Removable half of a clamp that holds a corrugated hose on a moving robot arm.
- Hose: 36 across. It must not slide, but can be squeezed by about half a millimetre.
- Other half: meets this one in the plane through the hose's axis. It is 40 long and 68 wide, with two holes for 4.2 × 16 tapping screws, 56 apart, midway along.
- Screw heads are 8 across and must be reached from outside.
- Load: take 100 N of outward pull as the arm swings, many times a minute.
- Nothing sharp toward people or hose.
- Dry hall, 5 to 40 °C.
- 800 a year.

Eight hundred small clamps a year, all alike and flexed at every swing, call for injection moulding. PA6 with 30% glass stays stiff under the screws and takes repeated load.

The bore is 35.4, which squeezes the hose by 0.6 and grips its corrugations. A shell 3.5 thick goes over the hose and runs into a flange of the same thickness, so the part cools evenly. The flange is 68 × 40 and matches the other half. Its two holes are 4.7 wide, so the screws pass freely and draw the halves together. Each takes half the pull, 50 N. The heads stand clear of the shell.

Two ribs, 3 thick, go round the shell near its ends, out to a diameter of 54. They stop it from opening under the pull.

The upright faces narrow away from the parting plane, by 1° on the ribs and 3° on shell and flange. A plain two-part mould is enough.

Left square, the bore's two mouths would meet the end faces at about 87° and chafe the hose at every swing, so they are rounded by 1. Ribs, shell and flange would be sharp toward people, so their outer edges are rounded by 0.8. An inner radius of 1 where the shell meets the flange lets this rounding run on unbroken, and stays clear of the screw heads. Only the flange's edges in the parting plane stay square, where the other half covers them. That half's designer is asked to round its mouths by 1 too, or their square corners would stand out beside these and chafe the hose.

CAD program (FreeCAD, mm):

```python
"""Holder cap."""

import math

import FreeCAD as App
import Part
from FreeCAD import Vector

DRAFT = 1
HOSE_D = 36
HOSE_GRIP = 0.6  # the holders squeeze its corrugations by so much
HOLDER_W = 40
HOLDER_D = 54
HOLDER_EARS = 68
HOLDER_SCREWS = 56
HOLDER_WALL = 3.5
MOUTH_ROUND = 1  # spares the hose
EDGE_ROUND = 0.8  # toward people
ROOT_ROUND = 1  # between shell and flange, so that the edges' rounding runs on


def outline(x, wide, high, z, corner):
    """A rectangle across x, with rounded corners if corner is not 0."""
    y, h = wide / 2 - corner, high / 2 - corner
    centres = [(y, z - h), (y, z + h), (-y, z + h), (-y, z - h)]
    if not corner:
        return Part.makePolygon([Vector(x, cy, cz) for cy, cz in centres + centres[:1]])
    bends = []
    for i, (cy, cz) in enumerate(centres):
        angles = [math.radians(90 * i + a) for a in (-90, -45, 0)]
        bends.append([Vector(x, cy + corner * math.cos(a), cz + corner * math.sin(a)) for a in angles])
    edges = []
    for i, (start, middle, end) in enumerate(bends):
        edges.append(Part.Arc(start, middle, end).toShape())
        edges.append(Part.LineSegment(end, bends[(i + 1) % 4][0]).toShape())
    return Part.Wire(edges)


def drawn_prism(wide, high, deep, z=0, corner=0, taper=DRAFT):
    """Narrows from the parting at x = 0 toward -x."""
    inset = deep * math.tan(math.radians(taper))
    near = outline(0, wide, high, z, corner)
    far = outline(-deep, wide - 2 * inset, high - 2 * inset, z, corner - inset if corner else 0)
    return Part.makeLoft([near, far], True, True)


def edges_at(part, chosen):
    """The edges whose middle lies at a chosen x, y, z."""
    return [e for e in part.Edges if chosen(*e.valueAt((e.FirstParameter + e.LastParameter) / 2))]


def arcs(part, d):
    """The edges that run round the hose on diameter d, behind the flange."""
    return edges_at(part, lambda x, y, z: x < -HOLDER_WALL - 1 and abs(x * x + y * y - d * d / 4) < 1)


def collar_body():
    """The outside of half a collar on the -x side of the hose: shell, a rib at each end, and the flange with both ears."""
    disc = Part.makeCylinder(HOLDER_D / 2, HOLDER_W, Vector(0, 0, -HOLDER_W / 2))
    ribs = [drawn_prism(HOLDER_EARS, 3, HOLDER_D / 2, z=side * (HOLDER_W / 2 - 3.5)).common(disc) for side in (-1, 1)]

    shell = Part.makeCylinder((HOSE_D - HOSE_GRIP) / 2 + HOLDER_WALL, 2 * HOLDER_W, Vector(0, 0, -HOLDER_W))
    flange = Part.makeBox(2 * HOLDER_WALL, 2 * HOLDER_EARS, 2 * HOLDER_W, Vector(-HOLDER_WALL, -HOLDER_EARS, -HOLDER_W))
    skin = drawn_prism(HOLDER_EARS, HOLDER_W, HOLDER_D / 2, corner=3, taper=3 * DRAFT)
    skin = skin.common(shell.fuse(flange).removeSplitter()).removeSplitter()
    # First the two roots of the shell, then the outer edge all round
    skin = skin.makeFillet(ROOT_ROUND, edges_at(skin, lambda x, y, z: x < -0.9 * HOLDER_WALL and abs(y) < HOLDER_SCREWS / 2 and abs(z) < 1))
    skin = skin.makeFillet(EDGE_ROUND, edges_at(skin, lambda x, y, z: x < -0.9 * HOLDER_WALL and (abs(y) > HOLDER_SCREWS / 2 or abs(z) > 1)))

    part = skin.multiFuse(ribs).removeSplitter()
    return part.makeFillet(EDGE_ROUND, arcs(part, HOLDER_D))


def collar_room(hole, deep):
    hose = Part.makeCylinder((HOSE_D - HOSE_GRIP) / 2, HOLDER_W + 2, Vector(0, 0, -HOLDER_W / 2 - 1))
    screws = [
        Part.makeCone(hole / 2 - 0.01 * deep, hole / 2, deep, Vector(-deep, side * HOLDER_SCREWS / 2, 0), Vector(1, 0, 0))
        for side in (-1, 1)
    ]
    return hose.multiFuse(screws)


def cap_room():
    return collar_room(4.7, HOLDER_WALL)


body = collar_body()
room = cap_room()

part = body.cut(room)
result = part.makeFillet(MOUTH_ROUND, arcs(part, HOSE_D - HOSE_GRIP))
Part.show(result)
```
